A sprung locating pin, 12.96 mm in diameter and hardened, slides 50 mm out of a housing, and this part closes the housing's front, guides the pin and stops its sleeve. Datum is the housing's front face on the pin axis: the bore is 25 H7 with a 0.5 mm lead, the 24.96 mm sleeve must come to rest 3 mm inside it, and M5 screws with 8.8 mm washers go in at x = -18 and x = 16. Switches must slide past into two 7 mm wide slots on the -x side, at 45 degrees, with floors 17.9 mm from the axis. The pin presses sideways with up to 225 N and may have 0.04 mm of play; the spring rests on the stop with 22 N, but a slipped pin can strike it with up to 3.3 J. Weld dust is about, and the yearly need is 1,500.

Wear and blows on the stop call for hard steel: C45, hardened to 45 HRC and blackened. The blank is laser-cut from 10 mm plate and milled round the pilot. After hardening, the guide hole, pilot and seat are ground in one holding, so they share one axis.

The pilot is 24.99 mm across, 0.01 under the bore, and 3 mm high. Its end is the sleeve's stop. It also lengthens the 13 mm guide hole from the plate's 6 mm to 9 mm, so the pin's 225 N gives 225 / (13 x 8.7) = 2.0 MPa.

The outline is a lozenge, 45 x 32 mm. Its slanting sides stay about 0.5 mm inside the slot floors, so the switches pass.

The 5.5 mm screw hole at x = 16 clears the pilot's 0.5 mm root radius by 0.25 mm. Because the screws are unequally spaced, the plate fits one way round only.

The model, in CadQuery:

```python
"""Front plate, outer face at z = 0, pilot towards +z; the housing's front face, the brief's datum, is at z = 6."""

import cadquery as cq

EDGE = 0.3  # edge break
BORE_D = 25
SCREW_HOLE = 5.5
PLATE_SCREW_X = (-18, 16)  # set by the housing's threads; being unequal, they let the plate fit one way round only
PLATE_L, PLATE_W, PLATE_T, PLATE_FLAT = 45, 32, 6, 10
PILOT_H, PILOT_PLAY, PILOT_ROOT_R = 3, 0.01, 0.5  # the pilot centres the guide in the body's bore
PILOT_D = BORE_D - PILOT_PLAY
PIN_D = 13


def lozenge(length, width, side, end):
    """Corners of the plate's eight-sided outline, anticlockwise."""
    half = [(length / 2, -end / 2), (length / 2, end / 2), (side / 2, width / 2), (-side / 2, width / 2)]
    return half + [(-x, -y) for x, y in half]


PLATE_OUTLINE = lozenge(PLATE_L, PLATE_W, PLATE_FLAT, PLATE_FLAT)

plate = (
    cq.Workplane("XY")
    .polyline(PLATE_OUTLINE)
    .close()
    .extrude(PLATE_T)
    .faces(">Z")
    .workplane()
    .circle(PILOT_D / 2)
    .extrude(PILOT_H)
)
plate = plate.edges("%CIRCLE").edges("<Z").fillet(PILOT_ROOT_R)
plate = plate.faces(">Z").workplane(origin=(0, 0, 0)).hole(PIN_D)
plate = plate.faces(">Z").edges().chamfer(EDGE)
plate = (
    plate.faces(">Z")
    .workplane(origin=(0, 0, 0))
    .pushPoints([(x, 0) for x in PLATE_SCREW_X])
    .hole(SCREW_HOLE)
)

result = plate
```
